Between the swinging blade of a press brake punch and the upright above it, this block passes up to 34 kN while bending and turns against the upright when the blade is opened by hand. Measured from the blade's 28 mm wide top (z = 0) on the hinge axis, the upright's 70 x 28 mm foot lies at z = 50, and a shaft of 16 mm runs through with a 20 mm flange from z = 0.1 to 4.1 that lifts the block with 640 N. Two M6 x 55 socket screws, 18 mm to either side of the axis along the blade, must reach 14 mm into the blade; 100 blocks a year, running with only a film of grease.

The force should pass face to face, so the block covers the whole foot: 70 x 28 mm and 50 high. It is milled from tempered C45. The top slides, and rocks on one edge when the blade bends, so it is hardened and ground; the underside is ground parallel.

A recess 21 mm across and 4.1 deep takes the flange. Its ceiling rests on the flange, and the 0.1 mm left under the flange keeps the bending force out of the shaft.

The screw heads seat 9 mm down. That gives the 14 mm reach into the blade and leaves the 6 mm heads 3 mm below the sliding face. All holes run through on parallel axes, so they can be drilled in one set-up. Chamfered rims keep the bore and screw holes from scraping the foot.

CAD program (build123d, mm):

```python
"""Swivel block."""

from build123d import *

WIDTH = 70  # as the upright's foot
THICK = 28
EDGE = 0.5
CLEARANCE = {6: 6.6, 10: 11, 12: 13}  # clearance holes
BLOCK_H = 50
BOLT_D = 6
BOLT_HEAD = 10
BOLT_SUNK = 9
BOLT_SPACING = 36
RECESS_D, RECESS_H = 21, 4.1  # in its underside
SHAFT_D = 16
ON_BASE = (Align.CENTER, Align.CENTER, Align.MIN)

with BuildPart() as block:
    Box(WIDTH, THICK, BLOCK_H, align=ON_BASE)
    chamfer(block.edges(), EDGE)
    with Locations(Plane.YX):
        CounterBoreHole(SHAFT_D / 2, RECESS_D / 2, RECESS_H)
    with Locations((0, 0, BLOCK_H)), GridLocations(BOLT_SPACING, 0, 2, 1):
        CounterBoreHole(CLEARANCE[BOLT_D] / 2, CLEARANCE[BOLT_HEAD] / 2, BOLT_SUNK)
    chamfer(block.edges().filter_by(GeomType.CIRCLE).group_by(Axis.Z)[-1], EDGE)

result = block.part
```
